- The fork carriage of a lift truck has an upright back plate, 20 mm thick, with a cheek at each end. This part stiffens the back plate's lower edge.
- Datum: the back plate's front face, its lower edge and its middle.
- The cheeks' inner faces are 515 mm off the middle, and the cheeks are 25 mm thick.
- Two roller arms hold the back plate from behind, about 200 mm off the middle.
- A shaft pushes each cheek rearward, 163 mm above the lower edge, with 17 kN, or up to 19 when the load is fully to one side.
- The back plate has large openings from 228 mm above its lower edge.
- Sideways-moving plates pass 88 mm in front of it, and 43 mm above its lower edge.
- One per truck, 40 a year.

Between cheek and roller arm the back plate bends with 17 kN × 0.328 m = 5.6 kN m. Below the openings only 228 mm of 20 mm plate is left. Alone it would see 367 MPa and yield.

A shelf along the lower edge turns that strip into an angle section. I make it 80 mm deep and 20 mm thick, and the stress at its front edge falls to about 108 MPa, or 121 with the load fully to one side. The 80 mm leaves 8 mm to the moving plates, and the top lies 23 mm under their lower edge.

It runs 1,030 mm, from cheek to cheek, so its ends are welded too and the push enters it directly. S355 matches the stress. The shape is a plain rectangle with no holes, cut by laser from the plate thickness that the back already uses.

CAD program (CadQuery, mm):

```python
"""Carriage sill. X runs rearward from its front edge; the back plate's front face lies at X = 80, its lower edge at Z = 0."""

import cadquery as cq

CHEEK_Y = 515
BACK_T = 20
SILL_W = 80

result = cq.Workplane("XY").box(SILL_W, 2 * CHEEK_Y, BACK_T, centered=(False, True, False))
```
